A user sets an oven's temperature limit by turning a 6 mm spindle with the fingers, and must read the setting against ticks engraved on the panel from 17 to 24 mm radius. The grip to be designed surrounds a knurled brass hub on that spindle, 14 mm in diameter and 10 mm long, which starts 3 mm off the panel and has an M4 set screw entering from the side 6 mm above its lower end; two screw heads 2.4 mm high, 11 mm either side of the axis, should be hidden. A bright disc, 19 mm in diameter and 0.5 mm thick, is glued to the front, and 400 are made a year.

The knob needs a wide foot for reading and a narrower grip for the fingers. A 32 mm skirt covers both screw heads, clears them by 0.6 mm and ends 1 mm inside the ticks. A notch 1.2 mm wide in the skirt is the index. Above it the grip tapers from 23 to 21 mm, and the whole knob is 15 mm high.

I compression mould it in bakelite over the brass hub, whose knurl keys into the resin. This leaves about 4 mm of wall round the hub and 4.5 mm over its end. The taper is also the draft, about 5° on the grip, so the knob comes out along its axis once a side pin is drawn.

A 4.5 mm hole through the side lets the set screw reach the hub. A pin in the mould forms it and keeps resin out of the hub's thread. The front has a recess 19.2 mm across and 0.5 mm deep, so the disc lies flush.

The model, in build123d:

```python
"""Dial knob."""

from build123d import *

CUT = Mode.SUBTRACT
CLEAR_M4 = 4.5
DIAL_SKIRT = 32
DIAL_D = 21
DIAL_H = 15
INLAY_D = 19
INLAY_T = 0.5
HUB_D = 14
HUB_L = 10
HUB_SCREW_Z = 6


def turned(steps, plane=Plane.XY, mode=Mode.ADD):
    """A solid of revolution about the plane's normal, from (diameter, height) pairs."""
    with BuildSketch(Plane(plane.location * Plane.XZ.location)) as section:
        Polygon((0, steps[0][1]), *[(d / 2, z) for d, z in steps if d], (0, steps[-1][1]), align=None)
    revolve(section.sketch, Axis(plane.origin, plane.z_dir), mode=mode)


def block(w, h, start, end, places=((0, 0),), r=0, mode=Mode.ADD):
    with BuildSketch(Plane.XY.offset(start)) as section:
        with Locations(*places):
            RectangleRounded(w, h, r) if r else Rectangle(w, h)
    extrude(section.sketch, end - start, mode=mode)


def rod(d, start, end, mode=Mode.ADD):
    turned([(d, start), (d, end)], mode=mode)


def set_screw_hole(d):
    turned([(d, 0), (d, DIAL_SKIRT / 2)], Plane.XZ.shift_origin((0, 0, HUB_SCREW_Z)), CUT)


with BuildPart() as knob:
    turned([(DIAL_SKIRT, 0), (DIAL_SKIRT - 0.2, 2), (DIAL_D + 2, 3.5), (DIAL_D, DIAL_H)])
    rod(INLAY_D + 0.2, DIAL_H - INLAY_T, DIAL_H, CUT)
    block(1.2, 4, 1.5, 4, [(0, 1.5 - DIAL_SKIRT / 2)], mode=CUT)  # index
    rod(HUB_D, 0, HUB_L, CUT)
    set_screw_hole(CLEAR_M4)

result = knob.part
```
